Users take the lower end of our pipette apart by hand for cleaning. One part holds the tip-carrying shaft to the body; it is unscrewed with the fingers and autoclaved at 121 °C, and it also meets ethanol and dilute bleach.

The datum is the lower end face of the body's collar, with heights upward. The collar has an M20 x 1 outside thread from 0 to 7.5 mm, where the handle begins. The shaft's flange lies against the collar's end, 18.6 mm across and 3.5 mm thick. Below the flange the shaft is 16.1 mm across. An ejector arm passes in front, at least 13 mm off the axis from -10.5 mm upward.

The flange pulls down with up to 42 N: 16 N from a spring inside, and 26 N when a jammed tip is ejected. A careless knock puts 30 N sideways on the shaft 122.5 mm below the datum. 10,000 a year are needed.

Polypropylene stands ethanol, bleach and 121 °C, and it is cheap to mould. How long its thread lasts in the autoclave is to be tested. The mould has an unscrewing core.

The thread engages the collar over 6.9 mm, about seven turns, and the nut stops 0.6 mm short of the handle. Below it, a seat with a 16.4 mm opening passes the shaft with 0.15 mm a side and bears on 60 mm² of the flange. The straight pull is then 42 / 60 = 0.7 MPa. The side knock is the harder case: 30 x 122.5 / 18 = 204 N on one side of the seat if the nut alone resists it. On a quarter of the seat that is about 14 MPa.

Outside, the nut narrows from 24 mm at the top to 17.6 mm, close to the shaft. Eight shallow flutes give wet fingers a grip. They lean outward towards the top, so the cavity pulls off downward, and they leave about 0.9 mm of wall at the thinnest.

The part in FreeCAD (millimetres):

```python
"""Coupling nut. z points up the axis; the datum, the collar's lower end face, is at z = 122.5."""

import FreeCAD as App
import Part
from FreeCAD import Vector

COLLAR_D = 20
COLLAR_PITCH = 1
COLLAR_END = 122.5
BARREL_D = 16
FLANGE_D = 18.6
FLANGE_T = 3.5
NUT_D, NUT_END_D, NUT_Y, NUT_TOP, FLUTES, FLUTE_R = 24, 17.6, 112, 129.4, 8, 3.5
NUT_THREAD_END = COLLAR_END - COLLAR_PITCH
FLUTE_FROM, FLUTE_TO = (9.6, 114.6), (12, 127.3)

seat, lip, bore = COLLAR_END - FLANGE_T, BARREL_D / 2 + 0.2, FLANGE_D / 2 + 0.2

outside = Part.BSplineCurve()
outside.interpolate([Vector(r, 0, z) for r, z in (
    (NUT_END_D / 2, NUT_Y), (10.7, 117.6), (11.7, 123), (NUT_D / 2, NUT_TOP))])
inside = Part.makePolygon([Vector(r, 0, z) for r, z in (
    (NUT_D / 2, NUT_TOP),
    (COLLAR_D / 2, NUT_TOP),
    (COLLAR_D / 2, NUT_THREAD_END),
    (bore, NUT_THREAD_END - 0.5),
    (bore, seat),
    (lip, seat),
    (lip + 0.1, NUT_Y),
    (NUT_END_D / 2, NUT_Y))])
profile = Part.Face(Part.Wire([outside.toShape()] + inside.Edges))
nut = profile.revolve(Vector(0, 0, 0), Vector(0, 0, 1), 360)

low, high = (Vector(r, 0, z) for r, z in (FLUTE_FROM, FLUTE_TO))
way = (high - low).normalize()
outward = Vector(way.z, 0, -way.x)
flute = Part.makeCylinder(FLUTE_R, 24, low - way * 5 + outward * FLUTE_R, way)
nut = nut.cut([flute.rotated(Vector(0, 0, 0), Vector(0, 0, 1), i * 360 / FLUTES) for i in range(FLUTES)])

result = nut
Part.show(result)
```
